The upper windows of a palletizing cell's side guard let operators watch the gantry while keeping them out. Design one window.

- Frame: aluminium bars around a clear opening 867.5 mm wide and 1247.5 mm high.
- Every bar has a groove facing the opening, 8 mm deep and 4.4 mm wide. The window is slid in while the frame is being built and cannot come out afterward.
- Worst event: a 30 kg load lost from the gripper at 1.5 m/s, about 34 J. The window must not shatter or leave its frame.
- Clear view; carton dust, regular wiping.
- Assembled at 20 °C, used from 10 to 30 °C.
- 60 a year.

A window that may be struck by 30 kg has to bend rather than break. That rules out acrylic and ordinary glass, so I use polycarbonate. It scratches if carton dust is rubbed off dry, and solvents can craze and weaken it, so it is to be wiped wet, with a soft cloth and mild soap. The 4.4 mm groove takes a 4 mm sheet, with room to slide it in.

The grooves are 883.5 × 1263.5 mm from bottom to bottom. The pane is 881.9 × 1261.9 mm, so 1.6 mm is free each way. Polycarbonate grows more than the aluminium round it: 1262 × 42×10⁻⁶ × 10 = 0.53 mm for 10 °C of warming. That leaves 1.07 mm for the cutting of pane and frame, and for the bars, each of which can sit 0.3 mm out through the play in its screw holes alone. A pane 1 mm larger each way would have only 0.07 mm left, and could jam, or bow on a warm day, so this one must not be cut oversize. The pane reaches about 7.2 mm into each groove, or 6.4 mm at the top when it rests on the bottom one, so it has to bow a long way before an edge slips out. Whether it holds at 34 J is to be tested.

It needs no holes, which could start cracks. A plain rectangle is milled from sheet, so another frame size needs only new numbers.

The model, in FreeCAD:

```python
"""Left guard pane B."""

import FreeCAD as App
import Part
from FreeCAD import Vector

CELL_D, CELL_H = 1840, 2360
BAR, PANE_T, PANE_GRIP = 35, 4, 7.2  # 1.6 free each way, for warm days and the play of the bars
WAIST_Z = 1060

left, right = BAR / 2, CELL_D / 2
low, high = WAIST_Z, CELL_H - BAR / 2
width, height = right - left - BAR + 2 * PANE_GRIP, high - low - BAR + 2 * PANE_GRIP

result = Part.makeBox(width, PANE_T, height, Vector(-width / 2, -PANE_T / 2, -height / 2))
Part.show(result)
```
